The lid closes a plug-in battery for good and keeps it from entering the aircraft upside down. Datum: aircraft centre on the ground, y aft.

The tray's rim is at z 17.3: 29.4 mm wide, 1 mm walls, from y −8.3 to a tail end at y 64.9 in the middle. A partition crosses it at y 46.3 to 47.3. Below the rim lie a circuit board, top at z 12, edges at x ±13.4, y −7.1 to 4.7, and a USB socket, 7.5 mm wide at x 7.4, top at z 14.5, in an open-topped notch of the front wall. A charging lamp shines up at (9, −1). The battery's own socket, 11.5 mm wide at x −4.3, stands in a second open-topped notch, top at z 17. A pouch cell lies from y 5.9 to 45.9, top at z 16.3, and needs the 1 mm above it to swell.

Behind the partition a latch tongue, top at z 7.3, tip at y 60, may rise 1.2 mm at most. The bay runs from z 6.2 to 18.75, with a roof groove 2 mm wide at x 12, up to z 20.25, open at the tail. Yearly need: 200,000.

One moulding can do all these jobs if every feature stands straight up or down, so it is ABS, injection moulded, and ultrasonically welded to the tray's rim. The plate is 1.2 mm thick and ends at z 18.5, 0.25 mm under the roof.

On top a rib 1.2 mm wide and 1.5 mm high runs in the groove with 0.4 mm on each side. Upside down, it meets the edge of the bay's floor and the battery stops at the mouth.

Underneath, two ribs come to 0.05 mm above the board near its side edges, so it cannot lift. A tab closes the notch above the USB socket. A rib 11 mm wide hangs down to z 8.5 over the tongue's tip and stops the thumb after 1.2 mm, before the tongue is overbent.

A lip 1 mm deep, behind the partition only, locates the lid for welding. Flat on the rim, the plate would make a weak and uneven joint, so a pointed ridge on its underside melts first. It runs along the middle of the tray's rim, 0.5 mm wide and 0.25 mm high, and is left out over the two sockets' notches. It is drawn as moulded, before the weld. A 1.5 mm hole shows the charging lamp.

The model, in build123d:

```python
"""Battery lid."""

from math import radians, tan
from build123d import *

WALL, THIN = 1.2, 1.0  # the plate, its key and the aircraft's floor; the tray's walls, and the stop and the tab under the plate
RIB_DRAFT = 0.6
SLIP, CEMENT = 0.15, 0.05  # gaps: from the tab to the USB socket, and from the two ribs to the board
RIDGE_W, RIDGE_H = 0.5, 0.25  # the ridge that melts in the weld
BELLY = 5
FLOOR = BELLY + WALL
TAIL_PLAN = [(16.5, 20, 0), (25, 25.8, 2.5), (23.8, 60, 11), (0, 66.2, 40)]  # x, y, corner radius
PACK_W = 29.4
PACK_LOW = FLOOR + 0.1
PACK_TOP = 18.5
PACK_FRONT = -8.3
MOUTH_Y = 59
KEY_X = 12
KEY_H = 1.5
CELL_L = 40
CELL_Y = 5.9
PARTITION_Y = CELL_Y + CELL_L + 0.4  # it shuts the cell's room off from the latch's
LATCH_TIP = 60
LATCH_TRAVEL = 1.2
BARB_W = 11
PLUG_W = 11.5
PLUG_H = 5
PLUG_X = -4.3
BOARD_Z = 17
PLUG_LOW = BOARD_Z - PLUG_H
CHARGER_W = 26.8
CHARGER_L = 11.8
CHARGER_Y = PACK_FRONT + THIN + 0.2 + CHARGER_L / 2
USB_X = 7.4
USB_W = 7.5
USB_H = 2.5
CHARGE_LAMP_AT = (9, -1)


def slope(angle):
    return tan(radians(angle))


def both_sides(points):
    """The points of a right half, and those of the left half after them."""
    return [*points, *((-p[0], *p[1:]) for p in reversed(points) if p[0])]


def inset(points, by):
    """An anticlockwise polygon with its sides moved inward, all by one distance or each by its own."""
    corners = [Vector(*p[:2]) for p in points]
    lines = []
    for k, (a, b) in enumerate(zip(corners, corners[1:] + corners[:1])):
        inward = Vector(a.Y - b.Y, b.X - a.X).normalized()
        lines.append((inward.X, inward.Y, inward.dot(a) + (by[k] if isinstance(by, list) else by)))
    return [((e * d - b * f) / (a * d - b * c), (a * f - e * c) / (a * d - b * c)) for (a, b, e), (c, d, f) in zip(lines[-1:] + lines, lines)]


def faceted(*levels):
    """The flat-sided solid through polygons, each given as (height, points)."""
    rings = [[Vector(x, y, z) for x, y in points] for z, points in levels]
    sides = [(low[k - 1], low[k], high[k], high[k - 1]) for low, high in zip(rings, rings[1:]) for k in range(len(low))]
    return Solid(Shell([Face(Wire.make_polygon(corners)) for corners in (rings[0], *sides, rings[-1])])).fix().clean()


def outline(points):
    """A sketch from corners (x, y) or (x, y, radius)."""
    with BuildSketch() as sketch:
        Polygon(*[p[:2] for p in points], align=None)
        for x, y, radius in (p for p in points if len(p) > 2 and p[2]):
            fillet(sketch.vertices().sort_by_distance((x, y, 0))[0], radius)
    return sketch.sketch


def oblong(x0, x1, y0, y1, radius=0):
    (x0, x1), (y0, y1) = sorted((x0, x1)), sorted((y0, y1))
    return outline([(x0, y0, radius), (x1, y0, radius), (x1, y1, radius), (x0, y1, radius)])


def rib(x0, x1, y0, y1, root, tip):
    """A drafted wall with these sizes at its free edge."""
    (x0, x1), (y0, y1) = sorted((x0, x1)), sorted((y0, y1))
    corners = [(x0, y0), (x1, y0), (x1, y1), (x0, y1)]
    return faceted((root, inset(corners, -abs(tip - root) * slope(RIB_DRAFT))), (tip, corners))


def pair(shape):
    return [shape, shape.mirror(Plane.YZ)]


def tail_outline(depth, corners=TAIL_PLAN):
    corners = both_sides(corners)
    return outline([(x, y, p[2] and p[2] - depth) for (x, y), p in zip(inset(corners, depth), corners)])


def pack_outline(depth):
    """Its rear end is flush with the tail."""
    (x, y, _), tip = TAIL_PLAN[2:]
    return tail_outline(depth, [(PACK_W / 2, PACK_FRONT, 2.2), (PACK_W / 2, tip[1] + (y - tip[1]) * PACK_W / 2 / x, 2.2), tip])


TRAY_TOP, PACK_FLOOR = PACK_TOP - WALL, PACK_LOW + THIN


def weld_ridge():
    """As moulded: it follows the middle of the tray's rim, except over the notches for the two sockets."""
    with BuildPart() as ridge:
        with BuildSketch(Plane.XY.offset(TRAY_TOP - RIDGE_H)):
            add(pack_outline((THIN - RIDGE_W) / 2))
            add(pack_outline((THIN + RIDGE_W) / 2), mode=Mode.SUBTRACT)
        extrude(amount=RIDGE_H)
        chamfer(ridge.edges().group_by(Axis.Z)[0], RIDGE_H - 0.02)
        add([rib(x - w / 2 - 2 * SLIP, x + w / 2 + 2 * SLIP, PACK_FRONT - 1, PACK_FRONT + 2 * THIN, PACK_TOP, TRAY_TOP - 1)
             for x, w in ((PLUG_X, PLUG_W), (USB_X, USB_W))], mode=Mode.SUBTRACT)
    return ridge.part

with BuildPart() as lid:
    with BuildSketch(Plane.XY.offset(TRAY_TOP)):
        add(pack_outline(0))
        with Locations(CHARGE_LAMP_AT):  # the charging lamp's window
            Circle(0.75, mode=Mode.SUBTRACT)
    extrude(amount=WALL)
    chamfer(lid.faces().sort_by(Axis.Z)[-1].outer_wire().edges(), 0.3)
    with BuildSketch(Plane.XY.offset(TRAY_TOP)):  # a lip in the latch's room locates it for the weld
        add(pack_outline(THIN + 0.1))
        add(pack_outline(2 * THIN + 0.15), mode=Mode.SUBTRACT)
        add(oblong(-PACK_W, PACK_W, PACK_FRONT, PARTITION_Y + THIN + 0.1), mode=Mode.SUBTRACT)
    extrude(amount=-1)
    add(weld_ridge())
    # The latch's stop, two ribs that hold the battery board down, the tab over the USB socket, and the key
    add([rib(-BARB_W / 2, BARB_W / 2, LATCH_TIP - THIN, LATCH_TIP, TRAY_TOP, PACK_FLOOR + LATCH_TRAVEL),
         *pair(rib(CHARGER_W / 2 - 0.9, CHARGER_W / 2 + 0.1, CHARGER_Y - 4, CHARGER_Y + 3, TRAY_TOP, PLUG_LOW + CEMENT)),
         rib(USB_X - USB_W / 2, USB_X + USB_W / 2, PACK_FRONT + 0.1, PACK_FRONT + 0.1 + THIN, TRAY_TOP, PLUG_LOW + USB_H + SLIP),
         rib(KEY_X - WALL / 2, KEY_X + WALL / 2, PACK_FRONT + 1, MOUTH_Y + 3, PACK_TOP, PACK_TOP + KEY_H)])

result = lid.part
```
